- Lets a pilot tilt a small camera by hand, and keeps it at that angle in flight.
- Datum: the tilt axis, at the middle of the camera's width.
- Camera: a 14 x 14 mm body from 1.6 to 5.3 mm behind the axis. Its lens head is 12 mm across and lies ahead of the axis; the neck at the axis is 9.8 mm across. It weighs 3.2 g and is put in from behind, lens first.
- On each side a flexible ear has its inner face 10.3 mm from the middle, with a 2.2 mm hole on the axis for an M2 x 6 screw. The ears are 1.1 mm thick.
- Cheek walls beside the camera leave 9.4 mm to each side of the middle.
- A fall gives 250 g, or about 8 N on the camera.
- 20,000 a year.

The screws have to be pivot and brake at once, so the part needs solid ends for the ears to clamp on. Each side has a trunnion, 4.2 mm across, that meets the ear at 10.3 mm. The M2 screw forms its thread in a 1.7 mm hole with about 4 mm of bite, and tightening it pinches the ear on the trunnion. The holding torque is to be tested.

The camera sits in a square band, 16.2 mm outside and 3.2 deep. At its front the opening is 0.08 smaller than the body, for a light press. Two catches, above and below, hook 0.35 mm in behind the camera's board and carry the 8 N when it pulls backward.

The lugs that carry the trunnions stop 6.2 mm from the middle, so the 12 mm lens head passes between them and the body stops on them.

Polycarbonate lets the catches spring without cracking. Injection moulding forms them with the band in one shot.

The part in FreeCAD (millimetres):

```python
"""Camera holder."""

import math

import FreeCAD as App
import Part
from FreeCAD import Vector

WALL = 1.1
EAR_Y = 11.4
HOLDER_Y = 9.3
TRUNNION_R = 2.1
TRUNNION_Y = EAR_Y - WALL
CAM_W = 14
CAM_BACK = 5.3
LENS_D = 12
CATCH_W = 2.4
CATCH_DEPTH = 0.4
CATCH_X = CAM_BACK + 0.1
HOLDER_W, HOLDER_BACK, HOLDER_FRONT, HOLDER_PILOT = 16.2, 4.8, 1.6, 1.7
DIMPLE, DIMPLE_D, DIMPLE_DEPTH = (2.8, 3.3), 1.3, 0.2


def profile(corners, y):
    """A closed face of (x, z) corners at y. A corner with four numbers is reached by an arc through its last two."""
    edges = []
    for start, end in zip(corners, [*corners[1:], corners[0]]):
        a, b = Vector(start[0], y, start[1]), Vector(end[0], y, end[1])
        if len(end) == 4:
            edges.append(Part.Arc(a, Vector(end[2], y, end[3]), b).toShape())
        else:
            edges.append(Part.LineSegment(a, b).toShape())
    return Part.Face(Part.Wire(edges))


def across(corners, width):
    """A side profile (x, z) drawn through along y."""
    return profile(corners, -width / 2).extrude(Vector(0, width, 0))


def flipped(corners):
    return [(x, -y) for x, y in reversed(corners)]


def rounded_square(x, width, radius):
    """A square wire with rounded corners, across the x axis."""
    half = width / 2
    flat = half - radius
    middle = flat + radius * math.sqrt(0.5)
    edges = []
    for i in range(4):
        turn = App.Rotation(Vector(1, 0, 0), 90 * i)
        a, b, c, d = [turn.multVec(Vector(x, y, z)) for y, z in ((half, -flat), (half, flat), (middle, middle), (flat, half))]
        edges += [Part.LineSegment(a, b).toShape(), Part.Arc(b, c, d).toShape()]
    return Part.Wire(edges)


def tapered(width, radius, length, taper):
    """A rounded square block from the holder's front, narrowing by the taper angle."""
    inset = length * math.tan(math.radians(taper))
    front = rounded_square(HOLDER_FRONT, width, radius)
    back = rounded_square(HOLDER_FRONT + length, width - 2 * inset, radius - inset)
    return Part.makeLoft([front, back], True, True)


def catch_window(side):
    """The room in front of one of the holder's two catches, from which it is moulded."""
    wires = []
    for x, half, inner, outer in ((HOLDER_FRONT, CATCH_W / 2 + 0.3, 5.3, CAM_W / 2 + 0.06), (CATCH_X, CATCH_W / 2, 5.6, CAM_W / 2 + 0.02)):
        low, high = sorted((side * inner, side * outer))
        wires.append(Part.makePolygon([Vector(x, -half, low), Vector(x, half, low), Vector(x, half, high), Vector(x, -half, high), Vector(x, -half, low)]))
    return Part.makeLoft(wires, True, True)


ear, inside, outside = 2.2, CAM_W / 2 + 0.02, HOLDER_W / 2 - 0.05
catch = [(HOLDER_BACK, inside), (CATCH_X, inside), (CATCH_X, inside - CATCH_DEPTH), (CATCH_X + 0.3, inside - CATCH_DEPTH), (CATCH_X + 1.1, inside), (CATCH_X + 1.1, outside - 0.02), (HOLDER_BACK, outside)]
lug = [(HOLDER_BACK, -ear), (HOLDER_BACK, ear), (HOLDER_FRONT, ear + 0.1), (0, ear), (0, -ear, -ear, 0), (HOLDER_FRONT, -ear - 0.1)]

holder = tapered(HOLDER_W, 2.1, HOLDER_BACK - HOLDER_FRONT, 0.6)
added, dimples = [], []
for side in (1, -1):
    out = Vector(0, side, 0)
    added.append(profile(lug, side * HOLDER_Y).extrude(out * -(HOLDER_Y - LENS_D / 2 - 0.2)))
    added.append(Part.makeCylinder(TRUNNION_R, TRUNNION_Y - 0.3 - HOLDER_Y, out * HOLDER_Y, out))
    added.append(Part.makeCone(TRUNNION_R, TRUNNION_R - 0.2, 0.3, out * (TRUNNION_Y - 0.3), out))
    for x, z in (DIMPLE, *flipped([DIMPLE])):
        dimples.append(Part.makeCylinder(DIMPLE_D / 2, 2 * DIMPLE_DEPTH, Vector(x, side * (HOLDER_W / 2 - DIMPLE_DEPTH), z), out))
holder = holder.multiFuse(added).removeSplitter()
holder = holder.cut(dimples)
holder = holder.cut(tapered(CAM_W - 0.08, 1, HOLDER_BACK, -0.6))
holder = holder.multiFuse([across(corners, CATCH_W) for corners in (catch, flipped(catch))]).removeSplitter()
holder = holder.cut([catch_window(1), catch_window(-1)])
holder = holder.cut(Part.makeCylinder(HOLDER_PILOT / 2, 2 * TRUNNION_Y, Vector(0, -TRUNNION_Y, 0), Vector(0, 1, 0)))

result = holder.removeSplitter()
Part.show(result)
```
